A rover's controls and connectors need a carrier that stays on the chassis when the shell is lifted. Heights are from the top of the rear frame beam, a 30 mm slotted profile taking M6 nuts, and the carrier's outer face is flush with the beam's rear face. The shell's rear wall stands 4 mm outside it. That wall has an opening 290 mm wide, open at the bottom and reaching up to 151 mm, a foam seal from 1 to 11 mm round it, and M5 screws 166 mm either side at 25 and 145 mm, each with a 4 mm spacer in the gap to bear its clamp. A screw head in the shell comes down to 168 mm. To be fitted: three 22 mm operators, one a stop button with a 40 mm head and one with a 3.2 mm key; six M16 units, two of them antennas that need a metal ground plane; and a 60 mm fan. Thirty a year.

The antennas' ground plane settles the material: metal, here 2 mm 5052, laser-cut and folded. The panel is 352 mm wide and 166 mm high, 2 mm under the shell's screw head.

A 29 mm foot is folded forward to lie on the beam, with two 7 mm holes at 150 mm each side over its slot. A 10 mm lip along the top keeps the sheet flat against the foam. Its bend begins at 162 mm, exactly where the seal ends.

Every fitting has to pass the shell's opening, so all stay within 140 mm of the centre. The stop button sits at 127 mm, almost as high as its 40 mm head allows.

There are three 22.3 mm holes, one notched for the key, six of 16.3 mm, and a 57 mm bore with four screw holes for the fan. Four 6.4 mm holes take pressed M5 nuts for the shell's screws. The free corners of lip and foot have a 4 mm radius.

CAD program (build123d, mm):

```python
"""Rear panel. Its foot is screwed to the rear beam, and its lip keeps it flat against the gasket; z = 0 is its outer face, x runs to the right as seen from behind, and y is the height above the floor, with the beam's top at 175."""

from build123d import *

SIDES = (-1, 1)  # left, right, seen from behind
CLEAR = {3: 3.4, 4: 4.5, 5: 5.5, 6: 6.6, 8: 9}  # clearance holes
CLINCH_HOLE = {4: 5.4, 5: 6.4}
SHEET = 2
BEND_R = 2
SHEET_HOLE = 7
PANEL_W, PANEL_TOP, PANEL_LIP, PANEL_FOOT, PANEL_FOOT_X = 352, 341, 10, 29, 150
PANEL_SCREW_X, PANEL_SCREW_Z = 166, (200, 320)
BAR = 30
HALF = BAR / 2
FRAME_Z = 160
FRAME_TOP = FRAME_Z + HALF
FAN_PITCH = 50
FAN_BORE = 57


def grid(dx, dy, x=0, y=0):
    """The four corners of a hole pattern."""
    return [(x + i * dx / 2, y + j * dy / 2) for i in SIDES for j in SIDES]


def outline(points, plane=Plane.XY):
    """A closed sketch; a corner's third number is its chamfer, a fourth is its radius."""
    with BuildSketch(plane) as sketch:
        Polygon(*[p[:2] for p in points], align=None)
        for p in (p for p in points if len(p) > 2):
            corner = sketch.vertices().sort_by_distance((*p[:2], 0))[0]
            chamfer(corner, p[2]) if len(p) == 3 else fillet(corner, p[3])
    return sketch.sketch


def folded(points, plane):
    """The section of folded sheet: points follow its outer face, with the metal on their left."""
    ways = [(Vector(b) - Vector(a)).normalized() for a, b in zip(points, points[1:])]
    lefts = [Vector(-w.Y, w.X) for w in ways]
    shifts = [lefts[0], *(a + b for a, b in zip(lefts, lefts[1:])), lefts[-1]]
    turns = [0, *(a.cross(b).Z for a, b in zip(ways, ways[1:])), 0]
    inner = [(p[0] + SHEET * s.X, p[1] + SHEET * s.Y) for p, s in zip(points, shifts)]
    bent = lambda line, way: [(*p, 0, BEND_R + SHEET * (t * way > 0)) if t else p for p, t in zip(line, turns)]
    return outline(bent(points, 1) + bent(inner, -1)[::-1], plane)


PANEL_HOLES = [(s * PANEL_SCREW_X, z) for s in SIDES for z in PANEL_SCREW_Z]
STOP_BUTTON, MAIN_SWITCH, BRAKE_RELEASE = ((-85, 302), 22), ((-85, 225), 22), ((-124, 262), 22)
RELEASE_NOTCH = (3.2, 12.95)  # IEC 60947-5-1 key notch: its width, and its end from the hole's centre
BULKHEAD = 16
RADIO_STOP, CAMERA_SOCKET, AIR_SENSOR, INTAKE = ((-25, 258), BULKHEAD), ((0, 305), BULKHEAD), ((60, 292), BULKHEAD), ((50, 222), FAN_BORE)
CHARGE_SOCKET = ((-25, 210), BULKHEAD)
ANTENNAS = [((122, z), BULKHEAD) for z in (300, 210)]
BULKHEADS, FAN_HOLES = [CHARGE_SOCKET, RADIO_STOP, CAMERA_SOCKET, AIR_SENSOR, *ANTENNAS], grid(FAN_PITCH, FAN_PITCH, *INTAKE[0])
PANEL_CUTS = [*[(place, CLINCH_HOLE[5]) for place in PANEL_HOLES], *[(place, CLEAR[4]) for place in FAN_HOLES], INTAKE,
              *[(place, d + 0.3) for place, d in (STOP_BUTTON, MAIN_SWITCH, BRAKE_RELEASE, *BULKHEADS)]]
PANEL_SECTION, PANEL_CORNER = [(PANEL_TOP, -PANEL_LIP), (PANEL_TOP, 0), (FRAME_TOP, 0), (FRAME_TOP, -PANEL_FOOT)], 4

with BuildPart() as panel:
    extrude(folded(PANEL_SECTION, Plane.YZ), PANEL_W / 2, both=True)
    fillet(panel.edges().filter_by(Axis.Y).filter_by(lambda edge: edge.center().Z < -PANEL_LIP / 2), PANEL_CORNER)
    for place, d in PANEL_CUTS:
        with Locations(place):
            Hole(d / 2, SHEET)
    with Locations(BRAKE_RELEASE[0]):
        Box(*RELEASE_NOTCH, SHEET, align=(Align.CENTER, Align.MIN, Align.MAX), mode=Mode.SUBTRACT)
    with Locations(*[Location((s * PANEL_FOOT_X, FRAME_TOP, -HALF), (90, 0, 0)) for s in SIDES]):
        Hole(SHEET_HOLE / 2, SHEET)

result = panel.part
```
